In a tool cabinet a key at the front must move a lock bar at the back, and this part links the two. Depths run from the floor of the slot in the lock's driver, which is 2.8 mm wide, 12.2 mm long and 11.6 mm deep, and lies level at both ends of the key's half turn. A 2 mm bearing plate, bored 6.5 mm and with a 15 x 4.4 mm slot across the bore to let a flat end through, stands at 384 mm; the 3 mm bar, which has a level slot, at 408 mm; a 2 mm stiffener, with a 25 mm hole round the lock's axis, at 411 mm; the back sheet at 423 mm. Half a turn of the key must lower the bar by at least 14 mm, and at both ends the bar's weight, about 8 N, must hold the lock against its stops. A hand can put 1 N·m on the key. It works indoors and dry; 3,000 a year.

A cranked wire turns and drives in one piece, so I use 6 mm S355 wire, bent and then zinc plated against wear and rust. It is 420 mm long and ends just short of the back sheet.

The crank's throw is 8 mm. I set the driving flat 10 degrees off square to the crank's plane, so that the pin stands 10 degrees past its highest point when open and 10 degrees short of its lowest when shut, and at both ends the bar's weight pushes it on against the stop. The stroke is 2 x 8 x cos 10° = 15.8 mm.

The front end is flattened to 11.8 x 2.4 mm over 14 mm, which fits the driver's slot with play. There 1 N·m gives about 50 MPa of shear. The weakest section is the round wire at the bearing: if the bar is stopped in mid-stroke, 1 N·m puts 1000 / 8 = 125 N on the pin, 24 mm behind the bearing, and bends the wire with 125 x 24 / 21.2 = about 140 MPa, well under the 355 MPa at which S355 yields. But the crank's arm is longest there. Within about 24 degrees of its highest or lowest point the arm is under 3.2 mm, and 1 N·m can put more than 1000 / 3.2 = about 310 N on a stuck bar, which is where the wire yields. A bar that sticks near an end of its stroke must be freed, not forced with the key. The crank's bends have an inside radius of 6 mm, one wire diameter, and begin just behind the bearing. The last 15 mm run straight through the bar.

The part in FreeCAD (millimetres):

```python
"""Lock rod.

y = 0 is its front end, 1.5 mm behind the floor of the driver's slot.
The crank is drawn straight down, 10 degrees past where it stands when shut.
"""

from math import cos, radians, sin, tan
import FreeCAD as App
import Part
from FreeCAD import Vector

FRAME = 1.2
HALF_D = 225
LOCK_L = 22
ROD_D, ROD_R, ROD_FLAT, THROW, JOG = 6, 9, 14, 8, 30
PAST_CENTRE = 10  # at both ends of the turn the bar's weight holds the crank against the lock's stop
BACK_Y = HALF_D - FRAME
ROD_Y = -HALF_D + LOCK_L + 5
ROD_L, CRANK_PIN = BACK_Y - 2 - ROD_Y, 18

jog_end = ROD_L - CRANK_PIN
jog_start = jog_end - THROW / tan(radians(JOG))
neck = ROD_FLAT + 1.2 * ROD_D

# each bend's arc begins and ends this far from its corner
setback = ROD_R * tan(radians(JOG / 2))
dy, dz = setback * cos(radians(JOG)), setback * sin(radians(JOG))

# from an end of each arc to its middle
mid_y = ROD_R * sin(radians(JOG / 2))
mid_z = ROD_R * (1 - cos(radians(JOG / 2)))

p1 = Vector(0, neck, 0)
p2 = Vector(0, jog_start - setback, 0)
p3 = Vector(0, jog_start + dy, -dz)
p4 = Vector(0, jog_end - dy, -THROW + dz)
p5 = Vector(0, jog_end + setback, -THROW)
p6 = Vector(0, ROD_L, -THROW)
path = Part.Wire([
    Part.LineSegment(p1, p2).toShape(),
    Part.Arc(p2, p2 + Vector(0, mid_y, -mid_z), p3).toShape(),
    Part.LineSegment(p3, p4).toShape(),
    Part.Arc(p4, p5 + Vector(0, -mid_y, mid_z), p5).toShape(),
    Part.LineSegment(p5, p6).toShape(),
])
circle = Part.makeCircle(ROD_D / 2)
circle.rotate(Vector(0, 0, 0), Vector(1, 0, 0), 90)
circle.translate(Vector(0, neck, 0))
section = Part.Wire([circle])
wire = path.makePipeShell([section], True, False)

# the plug's slot drives this flat
x, z = 1.96 * ROD_D / 2, 0.4 * ROD_D / 2
flat = Part.makePolygon([
    Vector(-x, ROD_FLAT, -z),
    Vector(x, ROD_FLAT, -z),
    Vector(x, ROD_FLAT, z),
    Vector(-x, ROD_FLAT, z),
    Vector(-x, ROD_FLAT, -z),
])
flat.rotate(Vector(0, 0, 0), Vector(0, 1, 0), PAST_CENTRE)
blade = Part.Face(flat).extrude(Vector(0, -ROD_FLAT, 0))

transition = Part.makeLoft([flat, section], True, False)

result = wire.fuse([blade, transition]).removeSplitter()
Part.show(result)
```
